Before each switching step of a tap changer, a slide is pushed 60 mm to wind two springs. A vertical shaft does this with half a turn. We need the part on the shaft that moves the slide. Heights count from the shaft's shoulder.

- Shaft: 24.94 mm, with a round-ended key of 8 x 7 x 18 mm that stands 3 mm out. A circlip sits 20 mm above the shoulder.
- Slide: two steel jaws with flat, parallel faces, 100.2 mm apart and 110 mm long, from 7 to 27 mm high. The slide's plate lies above them.
- The slide is lifted off upward for service, and comes down over the part again without anyone seeing it.
- Spring force: 530 N at the start of the stroke, 865 N at its end.
- Half a turn takes a few seconds, in either direction.
- Sooty oil, up to 105 °C.
- 300 pieces a year.

Half a turn must give 60 mm, so the part is a round disc set 30 mm off the shaft's axis. At 100 mm diameter it fills the space between the jaws with 0.2 mm of play in every position. The bore still has 50 − 30 − 12.5 = 7.5 mm of metal on its thin side, and the keyway is cut toward the thick side.

The disc slides on steel under load, so it is aluminium bronze. It is turned from bar; the bore is then milled off centre and broached.

It is 20 mm thick, to fit between shoulder and circlip. The jaws overlap it by 13 mm. A 2 mm chamfer on its upper rim leads them on when the slide is lowered, and leaves 11 mm in contact.

At mid-stroke the springs push with about 700 N, which makes 700 x 30 = 21 N m. The key then carries 21,000 / 12.5 = 1,680 N on 3 x 10 mm, or 56 MPa.

CAD program (CadQuery, mm):

```python
"""Eccentric."""

import cadquery as cq

STUB_D = 25
KEY_W = 8
KEYWAY_DEPTH = 3.3
HUB_L = 20
STROKE = 60
ECCENTRIC_D = 100


def keyed_bore(d, length):
    reach = d / 2 + KEYWAY_DEPTH
    keyway = cq.Workplane("XY").center(reach / 2, 0).rect(reach, KEY_W).extrude(length)
    return cq.Workplane("XY").circle(d / 2).extrude(length).union(keyway)


def make_eccentric():
    return (
        cq.Workplane("XY")
        .center(STROKE / 2, 0)
        .circle(ECCENTRIC_D / 2)
        .extrude(HUB_L)
        .faces(">Z")
        .edges()
        .chamfer(2)
        .cut(keyed_bore(STUB_D, HUB_L))
    )


result = make_eccentric()
```
